The printed nylon cover over each upper arm has an opening that lets warm air out. Close it with something that breathes but keeps fingers out. Six a year.

Take the opening's lower front corner as origin, with y rearward and z up. Its corners (y, z in mm) are (0, 0), (0, 85), (-39, 120), (139, 118), (139, 58), (191, 52), (211, 25) and (211, 0). The cover's lower edge is at z = 0, and nothing may hang below it.

Three things to know:

- The cover is printed in two lengths that meet at y = 39 mm, and they need tying together here.
- Behind the cover's flat inner face there are only 4.7 mm before a cable boot.
- Ahead of the opening's front edge that flat face is only 5 mm wide at the foot and about 8 mm at the top. Beyond it the wall steps 8 mm outward.

It is seen from the side, in black, and carries no load but a careless hand.

With 4.7 mm of depth, a flat sheet bonded to the cover's inner face is the obvious form. It is 2 mm black ABS, cut on a router with its slots, and needs no paint. A laser would melt the edges and give off poisonous fumes. A 2 mm cutter rounds the slots' square corners to 1 mm, which does no harm.

The outline runs past the opening by about 6 mm at the top and at least 10 mm at the ends. This gives the glue a land of 6 mm at the top and 10 mm at the rear, but only 5 mm at the front, where the cover's flat face ends and the rest of the sheet stands free. At the bottom it stops level with the cover's edge. Since one sheet crosses the joint at y = 39 mm, it also splices the cover's two lengths.

Seven slots, each 2.5 × 60 mm, give about 1,050 mm² for air. A finger can't enter 2.5 mm. They stand at 18 mm pitch in the tall part of the opening, so none ends up behind the cover, and 15.5 mm of sheet remains between them to resist a push.

The model, in FreeCAD:

```python
"""Elbow grille, drawn flat: x is the brief's y + 361, y is the brief's z + 800, and the thickness runs along z."""

import FreeCAD as App
import Part
from FreeCAD import Vector

DECK_Z, ARM_Z = 795, 874
PANE = 2
BAND_Z = DECK_Z + 5

# corners (x, y, radius)
corners = [(348, BAND_Z, 0), (582, BAND_Z, 0), (582, 860, 10), (515, 924, 6), (310, 926, 4)]
points = [Vector(x, y, 0) for x, y, r in corners]
grille = Part.Face(Part.makePolygon(points + points[:1])).extrude(Vector(0, 0, PANE))
for x, y, r in corners:
    if r:
        middle = Vector(x, y, PANE / 2)
        grille = grille.makeFillet(r, [e for e in grille.Edges if e.CenterOfMass.distanceToPoint(middle) < 0.001])

for y in range(380, 490, 18):  # air slots
    grille = grille.cut(Part.makeBox(2.5, 60, PANE, Vector(y, ARM_Z - 30, 0)))

result = grille
Part.show(result)
```
